- Drives an underwater vehicle up and down, equally well both ways, in a tunnel of Ø66. 50 a year.
- Motor: 0.1 N m continuous at 4000 rpm, also with the vehicle held still.
- Datum: the hub's open mouth, z toward the tail. In the vehicle the tail points down.
- The hub holds a magnet ring of Ø34 to z = 15, with a steel sleeve of Ø26.8 to z = 17, whose flange of Ø34.5 closes the mouth. Resin is injected round the ring from the tail side after assembly.
- Standing still inside: a plastic ring of Ø25 to z = 3.5, on which the sleeve runs with 0.075 mm all round, a can of Ø23 to z = 17.5, a boss of Ø14.5 to z = 23.5, and a Ø5 pin.
- Two bushes, Ø7 outside and 3 mm long including a flange of Ø11 × 1, run on the pin between thrust faces at z = 25 and 31.8, with 0.3 mm of float at each.
- Silty sea water must reach the inner thrust face, and air must escape.

Thrust has to be equal both ways, so the three blades have elliptical sections with no preferred edge. They are cut to Ø62.9, which leaves 1.55 mm at the tunnel wall.

The pitch is a fine 40 mm. I estimate 0.09 N m at 4000 rpm with the vehicle held, just inside the motor's 0.1; a tank test must confirm it. At a radius of 26 mm the chord is 27 mm and the thickness 2 mm; at 20 mm, just outside the hub, they are 26 and 2.6 mm.

Twisted blades on a hollow hub would need an expensive mould for 50 a year, so it is printed in PA12. Printing holds only about 0.2 mm, too coarse for pressed bushes, for the 0.05 mm round the sleeve's flange and for the 0.1 mm round its far end: the pocket, the Ø27 bore behind it and the bushes' bore are printed small and bored to size in one setting.

The hub is Ø37 round a Ø34.6 pocket and tapers to Ø15 at the tail. A 4.2 mm bore of Ø7 takes both bushes from its two ends. Three Ø2.5 holes between the blades let resin in. Three Ø3 holes beside the bush flange let water through to the inner thrust face. With the tail down they let no air out: it has only the sleeve's running gap of 0.075 mm at the mouth, where a film of water can hold it. So at each launch the vehicle must be turned upside down under water until no more bubbles leave the holes.

The model, in build123d:

```python
"""Vertical propeller. The hub's open mouth is at z = 25 here, so every z is 25 more than in the brief."""

import math
from build123d import *

SLIP = 0.1
PRINT_GAP = 0.2
CAN_END = 42.5
CUP_BOSS_D = 14.5
CUP_END = 48.5
SHIELD_D = 26.8
POTTING_D = 34.6
POTTING_END = 40.5
FILL_HOLE_D = 2.5
FILL_HOLE_R = 15.7
PIN_COLLAR_END = 50
WASHER_START = 56.8
BUSH_D = 7
BUSH_FLANGE_T = 1
END_FLOAT = 0.3
PROP_D, BLADES, BLADE_Z, PROP_HUB_D, PROP_START, PROP_TAPER, PROP_TAIL_D = 63, 3, 41, 37, 25, 43, 15
FLOOD_HOLE_D, FLOOD_HOLE_R = 3, 7  # beside the bushes' flanges: water reaches the inner thrust face here, and air leaves while the tail is up
LIFT_PITCH = 40
BLADE_SECTIONS = ((32, 15, 1.4), (26, 27, 2), (20, 26, 2.6), (15, 19, 3.2))  # radius, chord and thickness, from tip to root
PROP_BEARING, PROP_END = PIN_COLLAR_END + END_FLOAT + BUSH_FLANGE_T, WASHER_START - END_FLOAT - BUSH_FLANGE_T


def outline(corners, plane=Plane.XY):
    """A polygon of (u, v) corners; a third number rounds that corner."""
    with BuildSketch(plane) as sketch:
        with BuildLine():
            Polyline([corner[:2] for corner in corners], close=True)
        make_face()
        for u, v, *radius in corners:
            if radius:
                fillet(sketch.vertices().sort_by_distance((u, v))[0], radius[0])
    return sketch.sketch


def half_section(*corners):
    """Half the section of a turned piece, from (diameter, z) corners."""
    return outline([(d / 2, *rest) for d, *rest in corners], Plane.XZ)


def band(bore, d, start, end):
    """Half the section of a plain ring, bore or groove."""
    return half_section((bore, start), (d, start), (d, end), (bore, end))


def fill_holes():
    """Through the back of the propeller's hub, one between each two blades."""
    with BuildSketch(Plane.XY.offset(POTTING_END)) as sketch, PolarLocations(FILL_HOLE_R, BLADES):
        Circle(FILL_HOLE_D / 2)
    return sketch.sketch


def hub_section():
    with BuildSketch(Plane.XZ) as sketch:
        with BuildLine():
            Polyline((PROP_TAIL_D / 2, PROP_END), (0, PROP_END), (0, PROP_START), (PROP_HUB_D / 2, PROP_START), (PROP_HUB_D / 2, PROP_TAPER))
            TangentArc((PROP_HUB_D / 2, PROP_TAPER), (PROP_TAIL_D / 2, PROP_END), tangent=(0, 1))
        make_face()
    return sketch.sketch


pitch = LIFT_PITCH

with BuildPart() as blade:
    for r, chord, thickness in BLADE_SECTIONS:
        with BuildSketch(Plane.YZ.offset(r)), Locations((0, BLADE_Z)):
            Ellipse(chord / 2, thickness / 2, rotation=math.degrees(math.atan(pitch / (2 * math.pi * r))))
    loft()
    revolve(band(0, PROP_D - SLIP, 0, PROP_END), mode=Mode.INTERSECT)
with BuildPart() as part:
    revolve(hub_section())
    with PolarLocations(0, BLADES, start_angle=60):
        add(blade.part)
    revolve(half_section((0, PROP_START), (POTTING_D, PROP_START), (POTTING_D, POTTING_END), (SHIELD_D + PRINT_GAP, POTTING_END), (SHIELD_D + PRINT_GAP, CAN_END + 1),
                         (CUP_BOSS_D + 2, PROP_BEARING), (BUSH_D, PROP_BEARING), (BUSH_D, PROP_END), (0, PROP_END)), mode=Mode.SUBTRACT)
    extrude(fill_holes(), PROP_END - POTTING_END, mode=Mode.SUBTRACT)
    with Locations((0, 0, PROP_END)), PolarLocations(FLOOD_HOLE_R, BLADES, start_angle=180 / BLADES):
        Hole(FLOOD_HOLE_D / 2, PROP_END - CUP_END)

result = part.part
```
